- Two of these per robot, 800 a year. Each sits on the end of a 12 mm shaft in the wrist and meshes with an idler.
- Idler: 29 teeth, module 1.5, 20°, 12 mm wide, hardened; its axis is 43.5 mm away.
- Datum: the outer face of the 6001 bearing (12 × 28 × 8) behind the gear. The bearing's housing is flush with it.
- The idler's teeth lie from 6 to 18 mm off the datum. A circlip on the shaft stands at 18 mm.
- The gear must hold the bearing's inner ring without touching seal or outer ring, which begins at 11.4 mm radius.
- Screw heads on the housing rise up to 5 mm, on a 28 mm radius.
- The shaft has a 4 × 4 × 10 key, 1.5 mm proud.
- Load and speed: 7 Nm peak, reversing; 2,950 rpm; in grease.

The distance of 43.5 mm and the idler's teeth settle the ratio at 1:1, with 29 teeth of module 1.5. At 7 Nm they carry 322 N over 12 mm of width, roughly 46 MPa at the root. 16MnCr5 is case hardened here for wear against a hard mate.

A 6 mm hub lifts the teeth to the idler's level, 1 mm over the screw heads. The hub also spaces the gear from the bearing, so no loose ring is needed. Its end is turned down to 16.5 mm across, so it presses on the inner ring alone, which is about 17 mm across; that is to be checked on the bearing. An end of 19 mm would clear the outer ring too, but reach about 1 mm over the seal with no sure gap. Much smaller it can't be, as the keyway's corners leave 0.3 mm of wall at this face. From there a cone of 45° rises to 1 mm, so the hub is 0.25 mm off at the inner ring's edge, and 1 mm off over most of the seal and the outer ring. Behind this 1 mm cone the hub is 23 mm thick. With the teeth, the gear fills the 18 mm up to the circlip.

The blank is turned, the keyway is broached right through, and the teeth are hobbed with 0.1 mm of backlash. After hardening the 12 mm bore is ground, so that it runs true on the shaft.

The model, in CadQuery:

```python
"""Spur gear."""

import math
import cadquery as cq

# A DIN 6885 key on a shaft of diameter d, sunk so deep
KEY_D, KEY_W, KEY_H, KEY_SUNK = 12, 4, 4, 2.5
KEY_FLOOR = KEY_D / 2 - KEY_SUNK
KEY_ROOF = KEY_FLOOR + KEY_H + 0.2

SPUR_MODULE, SPUR_TEETH, SPUR_W, SPUR_HUB, BACKLASH = 1.5, 29, 12, 6, 0.1
SPUR_TIP = SPUR_MODULE * (SPUR_TEETH + 2) / 2
# The hub's end stays within the bearing's inner ring, and its cone clears the seal
SPUR = [(6, 0), (8.25, 0), (9.25, 1), (11.5, 1), (11.5, SPUR_HUB), (SPUR_TIP, SPUR_HUB), (SPUR_TIP, SPUR_HUB + SPUR_W), (6, SPUR_HUB + SPUR_W)]


def polar(r, angle):
    return r * math.cos(math.radians(angle)), r * math.sin(math.radians(angle))


def tooth_flank(module, teeth, radius, backlash, pressure=20):
    """Half the angle that an involute tooth spans at this radius."""
    pitch = module * teeth / 2
    base = pitch * math.cos(math.radians(pressure))
    unrolled = lambda r: math.tan(a := math.acos(min(base / r, 1))) - a
    return math.degrees((math.pi * module / 2 - backlash) / (2 * pitch) + unrolled(pitch) - unrolled(radius))


def tooth_gaps(module, teeth, backlash, pressure, z, width):
    """The gaps between hobbed teeth, of which one lies on +x."""
    radii = [module * (teeth / 2 - 1.25 + 0.48 * k) for k in range(6)]
    left = [polar(r, 180 / teeth - tooth_flank(module, teeth, r, backlash, pressure)) for r in radii]
    right = [(x, -y) for x, y in left]
    gap = (
        cq.Workplane("XY")
        .moveTo(*right[0])
        .lineTo(*left[0])
        .spline(left[1:], includeCurrent=True)
        .threePointArc((radii[-1], 0), right[-1])
        .spline(right[-2::-1], includeCurrent=True)
        .close()
        .extrude(width)
        .val()
    )
    return (
        cq.Workplane("XY", origin=(0, 0, z))
        .polarArray(0, 180 / teeth, 360, teeth)
        .eachpoint(lambda loc: gap.moved(loc), useLocalCoordinates=True)
    )


blank = (
    cq.Workplane("XZ")
    .polyline(SPUR)
    .close()
    .revolve(360, (0, 0, 0), (0, 1, 0))
    .edges("%CIRCLE")
    .edges(cq.selectors.RadiusNthSelector(0))
    .chamfer(0.5)
)

keyway = cq.Workplane("XY").box(KEY_ROOF, KEY_W, SPUR_HUB + SPUR_W, centered=(False, True, False))

result = (
    blank
    .cut(tooth_gaps(SPUR_MODULE, SPUR_TEETH, BACKLASH, 20, SPUR_HUB, SPUR_W))
    .cut(keyway)
)
```
